Each finger of a prosthetic hand hinges on a block fixed in the palm, 20 a year, at a pitch of 20 mm. From the pivot's axis, with x forward and z toward the gripping side, the palm offers a flat seat at z 6.5 from x -40 to -11, in a pocket 1.4 mm deep that follows the block's outline with 0.2 mm of play, and a cover at z -9.5; near x -37 some fingers have a post of 8 mm, 9 mm to the side, or a screwdriver's way of 4.6 mm, 6.7 mm to the side; the finger's fork has an 8 mm gap filled by a bush of 5.95 mm, swings from 0 to 90 degrees, and when straight stops with flats at x -6.5, z -4.5 to -9.2. A 0.6 mm cord pulls with 35 N from a ferrule of 3.6 x 5 mm at the block's rear to a nose on the finger 10.5 mm ahead of the pivot at z 3.5 and must give 0.12 N m, a 7 x 1 mm elastic ends on the back, and a knock of 30 N can hit the fingertip at x 95.

The knock tries to lever the block out of the palm, so it gets a long tail. The tail bears on the seat back to x -38, and two 2.2 mm screws stand at x -18.5. Each is pulled with 30 x 133 / 19.5 / 2 = 102 N. The tail tapers to 7 mm wide, to pass the post and the screwdriver's way.

It is printed solid in PLA on its seat, with support under the tongue, which hangs 1.2 mm above the bed. Then the cord's groove is rubbed smooth where the support stood, and the tongue is reamed to 6 mm for the bush. The tongue is 7.4 mm wide, 0.3 mm free on each side. A flat front face at x -6.5 stops the finger at both ends of its swing.

A round groove in the tongue holds the cord 5.2 mm from the axis when the finger is straight: 35 x 5.2 = 182 N mm, enough for 0.12 N m and the elastic. Before the groove the cord leaves over a nose of 5 mm radius. The ferrule's seat is 3.8 mm wide and 3 mm deep. An 8 mm channel takes the elastic.

The model, in OpenSCAD:

```openscad
// Knuckle block. Its long tail bears on the palm's ledge, so that a knock of 30 N at the fingertip pulls each screw with 100 N.

$fn = 96;
eps = 0.01;

LEAD_IN = 0.3;
TAP22_CLEAR = 2.4;
TAP17_PILOT = 1.35;
LINK_W = 13;
LINK_R = 6.5;
FORK_GAP = 8;
SIDE_GAP = 0.3;
CHANNEL_DEPTH = 1.2;
TONGUE_W = FORK_GAP - 2 * SIDE_GAP;
TONGUE_R = LINK_R - CHANNEL_DEPTH;
ROOT_STOP = 9.2;
BUSH_HOLE = 6;
TENDON_D = 0.6;
TENDON_WAY = 1.6;
GROOVE_W = 2.4;
FERRULE_L = 5;
FERRULE_SEAT = 3.8;
FERRULE_SEAT_L = 3;
NOSE_R = 5;
ROOT_GUIDE = [5.2, 3.5, 10.5];
BLOCK_SCREW_X = -10.5;
STRIP_PILOT_L = 4.5;
BLOCK_NECK = 15;
BLOCK_SHOULDER = 22;
BLOCK_L = 38;
BLOCK_STEP_Z = -4;
BLOCK_TAIL = [7, 7];  // the tail's width and depth at its end
BLOCK_HOLES = [[-18.5, 3.8], [-18.5, -3.8]];

// The middle of a way, against whose gripping side the taut tendon lies.
way_z = ROOT_GUIDE[1] - (TENDON_WAY - TENDON_D) / 2;

// The centre (x, z) of the nose before the pivot.
nose = [-ROOT_GUIDE[2], ROOT_GUIDE[1] + TENDON_D / 2 + NOSE_R];

// Extrudes an (x, z) profile to both sides of the middle plane.
module upright(width) {
    rotate([90, 0, 0]) linear_extrude(width, center = true) children();
}

// The hole for the bush, with a lead-in at both ends.
module bush_hole() {
    r = BUSH_HOLE / 2;
    h = TONGUE_W / 2;
    rotate([90, 0, 0]) rotate_extrude() polygon([
        [0, -h - eps], [r + LEAD_IN + eps, -h - eps], [r, -h + LEAD_IN],
        [r, h - LEAD_IN], [r + LEAD_IN + eps, h + eps], [0, h + eps]
    ]);
}

// The inner half of a hinge, about its pivot, with the round groove over which the tendon runs.
module tongue() {
    difference() {
        upright(TONGUE_W) {
            circle(TONGUE_R);
            translate([-LINK_R - 1, -TONGUE_R]) square([LINK_R + 1, 2 * TONGUE_R]);
        }
        bush_hole();
        upright(GROOVE_W) difference() {
            translate([-2 * LINK_R, way_z - GROOVE_W / 2]) square([4 * LINK_R, 2 * LINK_R]);
            circle(ROOT_GUIDE[0] - TENDON_D / 2);
        }
    }
}

// The tendon's way from the nose to the hinge. Its gripping side is the nose.
module tendon_slot() {
    floor_z = nose[1] - NOSE_R - TENDON_WAY;
    upright(GROOVE_W) difference() {
        translate([nose[0], floor_z])
            square([-LINK_R + eps - nose[0], LINK_R + 1 - floor_z]);
        translate(nose) circle(NOSE_R);
    }
}

// A ferrule's seat, and the tendon's way on from its floor.
module ferrule_seat() {
    translate([FERRULE_SEAT_L - BLOCK_L, 0, way_z]) {
        rotate([0, -90, 0]) cylinder(d = FERRULE_SEAT, h = FERRULE_L);
        // a flat of the way, not a corner, lies on the slot's floor
        translate([-eps, 0, 0]) rotate([0, 90, 0]) rotate(180 / $fn)
            cylinder(d = TENDON_WAY, h = BLOCK_L - FERRULE_SEAT_L - LINK_R + 2 * eps);
    }
}

module block_body() {
    intersection() {
        upright(LINK_W + 2) polygon([
            [-BLOCK_L, LINK_R],
            [-BLOCK_L, LINK_R - BLOCK_TAIL[1]],
            [-BLOCK_SHOULDER, BLOCK_STEP_Z],
            [-BLOCK_NECK, BLOCK_STEP_Z],
            [-BLOCK_NECK, -ROOT_STOP],
            [-LINK_R, -ROOT_STOP],
            [-LINK_R, LINK_R]
        ]);
        linear_extrude(2 * ROOT_STOP + 2, center = true) polygon([
            [0, LINK_W / 2],
            [-BLOCK_SHOULDER, LINK_W / 2],
            [-BLOCK_L, BLOCK_TAIL[0] / 2],
            [-BLOCK_L, -BLOCK_TAIL[0] / 2],
            [-BLOCK_SHOULDER, -LINK_W / 2],
            [0, -LINK_W / 2]
        ]);
    }
}

difference() {
    union() {
        difference() {
            block_body();
            translate([-BLOCK_NECK - eps, -FORK_GAP / 2, -ROOT_STOP - eps])
                cube([BLOCK_NECK + eps, FORK_GAP, ROOT_STOP - TONGUE_R + eps]);
        }
        tongue();
    }
    ferrule_seat();
    tendon_slot();
    for (p = BLOCK_HOLES)
        translate([p[0], p[1], BLOCK_STEP_Z - eps])
            cylinder(d = TAP22_CLEAR, h = LINK_R - BLOCK_STEP_Z + 2 * eps);
    translate([BLOCK_SCREW_X, 0, -TONGUE_R - eps])
        cylinder(d = TAP17_PILOT, h = STRIP_PILOT_L + eps);
}
```
